This piece joins a swivelling kingpin to a drive frame that must also rock sideways. Origin: rocker axis, x along it, z up.

- Kingpin flange: underside at z 53, 108 mm across, with a 34 mm spigot 4 mm long. It has four countersunk holes for M6 × 25 screws, at x ±36.8 and y ±14. Cables enter its 24 mm bore from below, coming from both sides (±y) at about z 32.
- Rocker pin: 16 mm, held in frame plates whose inner faces are at x ±45.
- Axle housings: 56 mm across, in line along y through the origin. They reach in to y ±16.
- Each side has a dry bush 18 mm outside and 12 mm long, with a 1 mm flange, and a 1 mm shim.
- Each frame plate has a 13.2 mm hole at z 30, for a stop that limits roll to 3°.
- Load: 400 N along x at the rocker axis and about 560 N vertically. The tyres pull 75 mm below the axis, which adds 30 N m about y.
- 300 a year, with no casting tools.

The cables need a clear way to the kingpin, so the piece is an upside-down U: a 10 mm web under the flange and two 12 mm legs. The gap between the legs is 61.6 mm and open to both sides. The axle housings reach into it with 2.8 mm to each leg, and the cables pass above them.

Outside, the legs measure 85.6 mm. With flange and shim that makes 44.8 mm a side, which leaves 0.2 mm to each frame plate.

If one leg takes the whole 400 N, it bends with 400 × 43 = 17.2 N m. Its section is 48 × 12 mm, so the stress is 15 MPa. The 30 N m pushes one leg up and pulls the other down with about 400 N, which adds less than 1 MPa. Aluminium 6061-T6 is ample and mills quickly from a block. The inner corners have 9 mm radii, for a stout cutter.

The legs pass 18 mm below the axis, which leaves 9 mm of metal under each bush. Both bush seats are reamed in line. Four M6 threads go down into the legs, where there is depth. An M6 thread at z 30 in each leg holds a screw whose head is the roll stop.

The part in CadQuery (millimetres):

```python
"""Swivel fork."""

import cadquery as cq

WHEEL_D = 150
AXLE_Z = WHEEL_D / 2
ROCKER_D = 16
ROCKER_STOP_Z = 30
FORK_HALF, FORK_LEG, FORK_W, FORK_WEB, FORK_DROP = 42.8, 12, 48, 10, 18
FORK_SCREWS = (2 * FORK_HALF - FORK_LEG, 28)
KINGPIN_Z = 128
PILOT_D = 34
PITCH = {3: 0.5, 4: 0.7, 5: 0.8, 6: 1, 8: 1.25, 10: 1.5}


def turned(points):
    """A piece that is round about z, from half its section as (radius, z)."""
    return cq.Workplane("XZ").polyline(points).close().revolve(360, (0, 0), (0, 1))


def tapped(d, depth):
    """The room of a blind thread from z = 0 down, with the core hole's run-out and point."""
    core, floor = round(d - PITCH[d], 1) / 2, depth + 2 * PITCH[d]
    return turned([(0, 0), (d / 2, 0), (d / 2, -depth), (core, -depth), (core, -floor), (0, -floor - 0.6 * core)])


FORK_TOP = KINGPIN_Z - AXLE_Z
FORK_RADIUS = 9

gap = (
    cq.Workplane("XY")
    .box(2 * (FORK_HALF - FORK_LEG), FORK_W, 2 * FORK_TOP)
    .edges("|Y")
    .fillet(FORK_RADIUS)
    .translate((0, 0, -FORK_WEB))
)
top = cq.Workplane("XY", origin=(0, 0, FORK_TOP))
pilot = top.circle(PILOT_D / 2).extrude(-(FORK_WEB + 2))
thread = tapped(6, 17).val()
screws = top.rarray(*FORK_SCREWS, 2, 2).eachpoint(lambda loc: thread.moved(loc))
rocker = cq.Workplane("YZ").circle((ROCKER_D + 2) / 2).extrude(FORK_HALF + 1, both=True)
rocker_stop = (
    cq.Workplane("YZ", origin=(0, 0, ROCKER_STOP_Z))
    .circle(6 / 2)  # M6
    .extrude(FORK_HALF + 1, both=True)
)

fork = (
    cq.Workplane("XY", origin=(0, 0, -FORK_DROP))
    .box(2 * FORK_HALF, FORK_W, FORK_TOP + FORK_DROP, centered=(True, True, False))
    .cut(gap)
    .cut(pilot)
    .cut(screws)
    .cut(rocker)
    .cut(rocker_stop)
)

result = fork
```
